Three pine posts, each 65 mm wide and 40 mm thick, stand upright on 22 mm plywood floor boards. Two carry a walking sculpture and one carries its controls. This part braces a post from behind.

From the corner between the post's back and the board's top:
- The board reaches at least 230 mm behind the post.
- On the sculpture, feet sweep overhead, at their lowest 220 mm above the board. Leave them a clear margin.
- The control post takes a 150 N push from the front, 1 m up.
- Each sculpture post takes 45 N m, forward or backward.
- The same piece serves all three posts.
- Indoor use, in view; three a year.

A post held only at its foot would work loose, because its 40 mm thickness gives its own screws almost no lever. The gusset moves the tipping point back. It is 210 mm long, so a push from the front works against a foot 250 mm deep in all.

Its height is 150 mm, which leaves 70 mm under the passing feet. The upper edge runs level for 30 mm from the post, then slopes to 60 mm at the far end, since the moment falls away there.

I rout it from 22 mm plywood, the same board as the floor. The edge is thick enough to take 5 mm screws in 3.5 mm pilot holes. Two come up through the board, 60 and 170 mm from the post, and two through the post, 45 and 130 mm up. When a sculpture post is pulled forward, the upper one carries about 45 N m x 0.13 / (0.13² + 0.045²) = 310 N.

The part in FreeCAD (millimetres):

```python
"""Gusset."""

import FreeCAD as App
import Part
from FreeCAD import Vector

GUSSET_L, GUSSET_H, GUSSET_T, GUSSET_TOP, GUSSET_END = 210, 150, 22, 30, 60  # the rear feet pass 70 over it
GUSSET_SCREWS = (60, 170)
POST_THROUGH, BACK_PILOT = (45, 130), (3.5, 34)  # screws through a post into its gusset
FRAME_PILOT = (3.5, 41)


def pilots(holes):
    return [Part.makeCylinder(d / 2, deep, Vector(*start), Vector(*along))
            for start, along, d, deep in holes]


GUSSET_PILOTS = ([((x, 0, GUSSET_T / 2), (0, 1, 0), *FRAME_PILOT) for x in GUSSET_SCREWS]
                 + [((0, z, GUSSET_T / 2), (1, 0, 0), *BACK_PILOT) for z in POST_THROUGH])

outline = Part.makePolygon([
    Vector(0, 0, 0),
    Vector(GUSSET_L, 0, 0),
    Vector(GUSSET_L, GUSSET_END, 0),
    Vector(GUSSET_TOP, GUSSET_H, 0),
    Vector(0, GUSSET_H, 0),
    Vector(0, 0, 0),
])
gusset = Part.Face(outline).extrude(Vector(0, 0, GUSSET_T))
gusset = gusset.cut(pilots(GUSSET_PILOTS))

result = gusset
Part.show(result)
```
